Design the brace under an overhanging cross-beam of a spray booth's stand.

1. The beam lies on top of a leg and runs 410 mm out past the leg's outer face. Beam underside and leg face meet at 90 degrees; take that corner as the datum.
2. The booth's wall and filter rolls rest on the beam between 310 and 410 mm out. Allow 1.5 kN at 360 mm.
3. Both are steel tubes with 4 mm walls, 100 mm wide, with 84 mm of flat.
4. A cap is welded over the beam's end, so keep at least 5 mm clear of it.
5. Paint and wash water run down here; leave no pockets.
6. 96 pieces a year.

The load makes a moment of 1.5 kN x 360 mm = 540 N m at the leg. The brace has to spread it down the leg, so that the joint at the top doesn't take it alone.

A flat plate does this: S235, 5 mm thick, laser-cut, welded to both tubes and painted with the stand. It runs 400 mm along the beam, ending 10 mm short of its end, and 220 mm down the leg. Over that height the moment becomes a couple of about 2.5 kN.

The free edge slopes straight between two blunt ends 20 mm wide. Pointed ends would burn away as the weld is carried round them. A single upright plate also holds no paint.

The inner corner is square, so the weld between leg and beam has to leave a gap where the plate sits.

CAD program (CadQuery, mm):

```python
"""Stand gusset."""

import cadquery as cq

BOOTH_SIDE = 420
STAND_OUT = 70
STAND_L = 100
STAND_W = 80

reach = BOOTH_SIDE + STAND_L - STAND_OUT - STAND_W / 2 - 10

result = (
    cq.Workplane("YZ")
    .polyline([(0, 0), (0, -220), (20, -220), (reach, -20), (reach, 0)])
    .close()
    .extrude(5 / 2, both=True)
)
```
